- Closes the grease room of a robot wrist round a rotating cable sleeve.
- Datum: the dry side of an aluminium partition, 5 mm thick, with a 28 mm bore that is true to the joint axis. Grease and bevel gears lie beyond it.
- Sleeve: bare aluminium 6063-T6, 16 mm diameter, passes right through and turns back and forth at up to 37 rpm.
- Seal: 16 x 24 x 4 mm lip seal, fitted from the dry side.
- The sleeve is held only at its far end, about 80 mm away, so it needs guiding here, close to the seal.
- Room on the grease side: 20 mm beyond the datum. On the dry side: 2 mm.
- Side load: a few newtons from the wires.
- 200 a year.

A lip seal leaks if its shaft wanders, so the seal and a plain bearing share one part. Phosphor bronze runs well against hard anodised aluminium, and grease from the gears reaches it. The sleeve is specified bare, though, and bronze and lip would score it. It must be hard anodised and polished, to 16 mm over the coat, before it is fitted.

The bearing is 10 mm long with 0.08 mm of play and begins right behind the seal. The sleeve can therefore stray only 0.04 mm from the centre at the lip. The carrier is turned from bar in two chuckings, with the outer seat and the bearing bore cut in the same one so that they share an axis.

The 28 mm seat has 0.04 mm of interference for pressing into the partition, and a flange 30 mm across and 1 mm thick stops it. From the dry side a 24 mm pocket takes the seal against a shoulder. Beyond the seat the body narrows to 20 mm, which leaves a 2 mm wall round the bearing, and ends 17 mm from the datum.

CAD program (OpenSCAD, mm):

```openscad
// Seal carrier.

$fn = 96;

PRESS = 0.02;  // interference of a press fit, on the radius
GEAR_SEAL = [16, 24, 4];
CARRIER_FLANGE = [30, 1];
CARRIER_SEAT = [28, 9];
CARRIER_NECK = [20, 17];
CARRIER_SEAL_Z = 7;
CARRIER_PLAY = 0.08;
J5_SLEEVE = [16, 2, 108];

flange = CARRIER_FLANGE[0];
t = CARRIER_FLANGE[1];
d = CARRIER_SEAT[0];
top = CARRIER_SEAT[1];
neck = CARRIER_NECK[0];
end = CARRIER_NECK[1];
inside = (J5_SLEEVE[0] + CARRIER_PLAY) / 2;
cup = GEAR_SEAL[1] / 2;
edge = 0.5;  // chamfers of the cup and the seat
lead = 1;    // chamfer of the neck's bore

module carrier() {
    rotate_extrude()
        polygon([
            [cup, -t + edge], [cup + edge, -t],
            [flange / 2, -t], [flange / 2, 0],
            [d / 2 + PRESS, 0],
            [d / 2 + PRESS, top - edge], [d / 2 + PRESS - edge, top],
            [neck / 2, top], [neck / 2, end],
            [inside + lead, end], [inside, end - lead],
            [inside, CARRIER_SEAL_Z], [cup, CARRIER_SEAL_Z]
        ]);
}

carrier();
```
